Four layers of 2.5 mm sheet, 10 mm in all, form the outer part of a toy robot's crank. Two keys hold them in line and carry the torque between them; you are designing the key.

Each layer has slots for a key of 5 × 2.5 mm section, centred 8 mm from the shaft. The layers are pressed on one after another by a child, with the key standing on the bench, and the key must not push through. The crank's outer face has to stay flat, because a leg moves as little as 0.5 mm away from it.

Behind the inner layer there is 4.6 mm of depth to the gearbox. There the key must stay outside a washer of 6.5 mm radius and within a 14.5 mm turning radius, both about the shaft. Stall torque is 0.04 N m, shared by two keys. We need 80,000 a year.

The force is small: 40 N mm shared by two keys at 8 mm is 2.5 N each, or 0.2 MPa in shear over 5 × 2.5 mm. So the key can be the same laser-cut 2.5 mm plywood as the layers, and what shapes it is the assembly.

I make it a T. The shank is 5 mm wide and 10 mm long, so it ends flush with the outer face and cannot touch the leg. The head is 7.5 mm wide and 2.5 mm deep. Its 1.25 mm shoulders stop against the inner layer, and its flat end stands on the bench while the other layers are pressed down.

In the crank the head begins 6.75 mm from the shaft's centre, 0.25 mm outside the washer, and its far corners turn at 10 mm. It leaves 2.1 mm to the gearbox. The end corners have 0.4 mm chamfers to find each slot.

The model, in build123d:

```python
"""Crank key. Its head stops behind the inner layer (the hub plate), and its shank ends flush with the outer one (the disc).

The origin lies midway between the shoulders, 8 mm from the shaft's centre; y points outward along the shaft, and z lies along the crank's radius.
"""

from build123d import *

PLY = 2.5  # set to the measured thickness of each batch, so that the slots keep their grip
LEAD_IN = 0.4  # chamfer on the shank's end corners
SMALL_TAB = 5
SHAFT_SHOULDER = 11  # the flats on the motor's output shaft begin this far from the gearbox's middle; the washers start there
HUB_WASHERS, HUB_PLATES, WEB_PLATES = 2, 1, 2  # layers of each crank, under its disc
KEY_HEAD_W = 7.5
HUB_Y = SHAFT_SHOULDER + HUB_WASHERS * PLY
WEB_Y = HUB_Y + HUB_PLATES * PLY
DISC_Y = WEB_Y + WEB_PLATES * PLY
CRANK_FACE_Y = DISC_Y + PLY


def tenon(length, width):
    """A strip with chamfered corners; what stands out of a plate is its tab."""
    with BuildSketch() as strip:
        Rectangle(length, width)
        chamfer(strip.vertices(), LEAD_IN)
    return strip.sketch


with BuildPart() as key:
    with BuildSketch():
        with Locations((0, (CRANK_FACE_Y - HUB_Y - PLY) / 2)):
            add(tenon(SMALL_TAB, CRANK_FACE_Y - HUB_Y + PLY))
        Rectangle(KEY_HEAD_W, PLY, align=(Align.CENTER, Align.MAX))  # head
    extrude(amount=PLY / 2, both=True)

result = key.part
```
